We need the front half of a toy monkey's head. People look at this part first, so it should read as a grinning monkey from a metre away.

It meets the back half on a flat parting plane. The shared outline is a full oval, 35.6 mm wide and 50 mm high. Measured from the middle of that oval, a 16 mm neck plug lies with its axis in the parting plane, from 31.5 mm to 6.5 mm below. Two domed glass eyes, 5.2 mm across and 2.2 mm high, go in from the front. The complete head with cap should weigh about 25 g, since a small clockwork turns it. It gets painted. At 300 a year we can afford a simple mould, with no slides.

No slides means that everything must open along one direction, straight out of the face. Eye sockets, nostrils, lips and the eight teeth are all shaped that way, and the sides lean in by about 3 degrees from the parting so that the piece releases.

It is pressed hot from bakelite powder, which copies fine detail, stays stiff in a thin wall and takes paint. The muzzle swells by 10 mm and brings the front to about 28 mm from the parting. Brows, cheeks and chin are smaller swellings on the same surface.

The inside follows the muzzle but none of the small features. That keeps the punch smooth, but for a notch behind each eye, and the walls thin, 2.2 mm at the sides, to save weight. The sockets are 5.3 mm wide at the floor and open outward, so the eyes drop in and are glued. The flat floor lies 15.7 mm from the parting. Toward the nose a plain hollow would come up to it and leave no wall, so a pad fills the hollow behind each eye, over a circle 8 mm across, wherever it would rise above 14.2 mm from the parting. That leaves a floor of at least 1.5 mm. Toward the temple the plain skin would fall about 0.5 mm below the floor, and the eye's edge would hang free. The floor is therefore built up to 15.7 mm there, so that the whole eye rests on it, and round each socket a lid 1 mm wide comes up to at least 16.3 mm, up to 2.3 mm over the skin of the temple. Pads and lids lean by about 3 degrees too, so that they release. A half-round seat at the chin, 16.1 mm across, closes on the neck plug.

The model, in build123d:

```python
"""Face mask. The middle of the oval is at the origin, y is up and z points out of the face; names in _Z are heights, along y."""

import bisect
import functools
import itertools
import math
from build123d import *

NECK_D = 16
HEAD_A, HEAD_B, HEAD_FULLNESS, FACE_DEPTH, SKULL_DEPTH, HEAD_WALL = 17.8, 25, 2.45, 19, 16.5, 2.2
EYE_X, EYE_Z, EYE_D = 8.3, 7.3, 5.2
EYE_LID_W, EYE_LID_H, EYE_PAD_D, EYE_FLOOR = 1, 0.6, 8, 1.5  # the lid's width, and its height over the eye's seat; the pad behind the eye, and the wall it leaves there
NOSTRIL_X, NOSTRIL_Z, MOUTH_Z, MOUTH_W, TEETH = 2.6, -1.6, -12, 20, 8
MUZZLE = [(0, -11.5, 12, 11, 10)]  # x, y, half width, half height, how far it stands out; each on both sides
FEATURES = [(0, -0.8, 4, 3, 2.2), (0, 5.5, 2.4, 6, 1), (3.2, -1.2, 2.3, 2.3, 2), (3.5, 12.3, 2.8, 2, 1.6), (8, 13.7, 3.6, 1.9, 2.4), (12.6, 11.8, 2.6, 2.6, 2), (8, 7.8, 5.5, 4, -2.2),
            (8.3, 7.3, 3.2, 2.8, 1.7), (8.5, 3.7, 3.5, 1.2, 0.7), (11.5, -1, 4.5, 4, 2.2), (7, -4.5, 1.6, 3, -1.1), (0, -7, 1.4, 2.6, -0.6), (0, -9.6, 9, 1.6, 1.1), (0, -14.6, 8, 1.6, 0.9),
            (0, -21.5, 9, 4.5, 7), (3.3, -7.6, 0.9, 2.2, -0.6), (8.8, 2, 3.5, 0.8, -0.4)]


def punch(at, along, diameter, depth):
    return Solid.make_cylinder(diameter / 2, depth, Plane(at, z_dir=along))


def relief(x, y, depth, swellings, less=0.0):
    """How high a half of the head stands over a point of the parting; it leans in from there by 3 degrees."""
    out = min((abs(x / (HEAD_A - less)) ** HEAD_FULLNESS + abs(y / (HEAD_B - less)) ** HEAD_FULLNESS) ** (1 / HEAD_FULLNESS), 1)
    round_off = lambda r: (1.012 - r**2.5) ** 0.4 - 0.012**0.4
    swell = sum(h * math.exp(-(((x - way * u) / a) ** 2) - ((y - v) / b) ** 2) for u, v, a, b, h in swellings for way in ((1, -1) if u else (1,)))
    return round_off(out) / round_off(0) * (depth - less + swell)


def spaced(curve, count):
    """Values from -1 to 1 that lie at even steps along a curve."""
    fine = [-math.cos(math.pi * k / 200) for k in range(201)]
    run = [0, *itertools.accumulate(math.dist(a, b) for a, b in itertools.pairwise(map(curve, fine)))]
    spots = [(min(bisect.bisect(run, s := run[-1] * k / count), 200), s) for k in range(count + 1)]
    return [fine[i - 1] + (fine[i] - fine[i - 1]) * (s - run[i - 1]) / (run[i] - run[i - 1]) for i, s in spots]


def head_half(depth, swellings, less=0.0, count=20):
    """The outside, or the room so far under it, lofted from the chin to the crown."""
    top, sections = HEAD_B - less - 0.05, []
    for y in (top * v for v in spaced(lambda v: (top * v, relief(0, top * v, depth, swellings[:1], less)), count)):
        half = (HEAD_A - less) * (1 - abs(y / (HEAD_B - less)) ** HEAD_FULLNESS) ** (1 / HEAD_FULLNESS)
        across = [half * u for u in spaced(lambda u: (half * u, relief(half * u, y, depth, swellings[:1], less)), count)]
        brow = Edge.make_spline([(x, y, relief(x, y, depth, swellings, less) * (0 < k < count)) for k, x in enumerate(across)], parameters=list(range(count + 1)))
        sections.append(Wire([brow, Edge.make_line(brow @ 1, brow @ 0)]))
    return Solid.make_loft(sections)


def face_height(x, y):
    return relief(x, y, FACE_DEPTH, MUZZLE + FEATURES)


EYE_SEAT = face_height(EYE_X, EYE_Z) - 1.3


@functools.cache
def face_outside():
    """Eyes, nostrils, lips and teeth, all open along z."""
    with BuildPart() as face:
        add(head_half(FACE_DEPTH, MUZZLE + FEATURES, count=48))
        for way in (-1, 1):
            lid = EYE_D / 2 + 0.1 + EYE_LID_W
            add(Solid.make_cone(lid + 0.2, lid, EYE_LID_H + 3, Plane((way * EYE_X, EYE_Z, EYE_SEAT - 3))))  # rooted under the skin; it carries the socket's floor at the temple
            add(Solid.make_cone(EYE_D / 2 + 0.05, EYE_D / 2 + 0.3, 6, Plane((way * EYE_X, EYE_Z, EYE_SEAT))), mode=Mode.SUBTRACT)
            add(Solid.make_cone(0.8, 1.8, 4, Plane((way * NOSTRIL_X, NOSTRIL_Z, face_height(NOSTRIL_X, NOSTRIL_Z) - 1.3))), mode=Mode.SUBTRACT)
        mouth = [(MOUTH_W * (k / 10 - 0.5), 1.35 - 1.1 * (k / 5 - 1) ** 2) for k in range(11)]
        lips = lambda x, half, floor: Wire.make_polygon([(x, MOUTH_Z + 0.008 * x * x + way * (half + 0.08 * up), floor + up) for way, up in ((-1, 0), (1, 0), (1, 7), (-1, 7))], close=True)
        add(Solid.make_loft([lips(x, half, face_height(x, MOUTH_Z) - 1.3 * half + 1.2 * (abs(x) > 0.49 * MOUTH_W)) for x, half in mouth]), mode=Mode.SUBTRACT)
        for x in (2 * (k - (TEETH - 1) / 2) for k in range(TEETH)):
            add(Solid.make_cone(0.85, 0.65, 2.4, Plane((x, MOUTH_Z + 0.008 * x * x, face_height(x, MOUTH_Z) - 2.8))))
    return face.part


def head_room(front):
    """The hollow of a half, with its half of the seat for the neck plug"""
    with BuildPart() as room:
        add(head_half(FACE_DEPTH - 0.6, MUZZLE, HEAD_WALL) if front else head_half(SKULL_DEPTH, [], HEAD_WALL))
        for way in (-1, 1) * front:  # the pads behind the eyes
            add(Solid.make_cone(EYE_PAD_D / 2, EYE_PAD_D / 2 + 0.2, 4, Plane((way * EYE_X, EYE_Z, EYE_SEAT - EYE_FLOOR))), mode=Mode.SUBTRACT)
        add(punch((0, -HEAD_B - 2, 0), (0, 1, 0), NECK_D + 0.1, 14))
    return room.part


with BuildPart() as face:
    add(face_outside())
    add(head_room(True), mode=Mode.SUBTRACT)

result = face.part
```
